Two knee pads share a rocker that tips about one horizontal pin. The pin is fixed in the rocker's post and turns in two bearings in the frame. Distances run along its axis from the face that the bearing stack is clamped against: plus toward the bearings, minus toward the post.

- Stack: a collar from 0 to 7 mm, then two 6007 bearings (bore 35 mm) with a spacer between them, ending at 145 mm. The collar's mouth clears a radius of up to 2.5 mm.
- A 7 mm end washer and an M10 × 25 screw clamp the stack. The washer must press on the bearing, not on the pin.
- Post: oval steel tube, 50.7 mm deep, crossing the axis at −48 mm and leaning 26°. The pin is welded through it.
- Load: 1,560 N down at −244 mm, with no permanent set at 1.5 times that.
- 300 a year.

The worst bending is at the first bearing's middle, 14 mm along: 1,560 N × 258 mm = 402 Nm. On a 35 mm journal that is 96 MPa, or 144 MPa at 1.5 times the load. S355 bar carries this and still welds to the post.

The root is 44.45 mm across, which makes the clamping shoulder. It is 96 mm long. The leaning post's faces cross the pin between about −9 and −87 mm, so some 9 mm stands out at each side, and the beads stay off the shoulder. At the far end the 6 mm chamfer leaves only 3 mm of this at full diameter where the post comes closest, which is just room for the 3 mm fillet that the post's 3 mm wall calls for. The post's faces meet the axis at −20 and −76 mm, so at 1.5 times the load the far weld takes 2,340 N × 224 mm / 56 mm = 9.4 kN. Its throat, some 2 mm all round the pin, is 280 mm², which makes about 33 MPa, and a fillet on this steel carries several times that.

The journal is turned on centres and ground to 34.985 mm, a sliding fit in the bearings. A 2.5 mm radius at the shoulder eases the stress where the section steps down, and it is the most that the collar clears.

The journal stops at 144 mm, 1 mm short of the stack, so the washer bears on the inner ring. The M10 thread is 24 mm deep, more than the screw reaches.

CAD program (OpenSCAD, mm):

```openscad
// Rocker pin.

$fn = 96;

LEAD = 1.5;
THREADS = [[6, 1, 5, 15], [8, 1.25, 6.8, 18], [10, 1.5, 8.5, 24]];  // thread, pitch, tapping drill, depth
BEARING_BORE = 35;
SLIP = 0.015;
HOUSING_L = 138;
SHAFT_D = 44.45;
SHOULDER_R = 2.5;
WELD_PREP = 6;
WASHER_T = 6;
WASHER_NOSE = 1;
PIN_ROOT = 96;
WASHER_H = WASHER_T + WASHER_NOSE;
SHAFT_L = WASHER_H + HOUSING_L - 1;

eps = 0.01;

// A blind thread down from z = 0, and under it the rest of the tapping drill's hole.
module tapped(thread) {
    row = [for (t = THREADS) if (t[0] == thread) t][0];
    pitch = row[1];
    core = row[2];
    depth = row[3];

    translate([0, 0, -depth])
        cylinder(d = thread, h = depth + eps);
    translate([0, 0, -depth - 4 * pitch])
        cylinder(d = core, h = depth + 4 * pitch + eps);
}

module shaft() {
    root_r = SHAFT_D / 2;
    pin_r = (BEARING_BORE - SLIP) / 2;
    steps = $fn / 4;

    rotate_extrude()
        polygon(concat(
            [
                [0, -PIN_ROOT],
                [root_r - WELD_PREP, -PIN_ROOT],
                [root_r, -PIN_ROOT + WELD_PREP],
                [root_r, 0]
            ],
            // shoulder fillet
            [for (i = [0 : steps])
                let (a = 270 - 90 * i / steps)
                [pin_r + SHOULDER_R * (1 + cos(a)), SHOULDER_R * (1 + sin(a))]],
            [
                [pin_r, SHAFT_L - LEAD],
                [pin_r - LEAD, SHAFT_L],
                [0, SHAFT_L]
            ]
        ));
}

difference() {
    shaft();
    translate([0, 0, SHAFT_L])
        tapped(10);
}
```
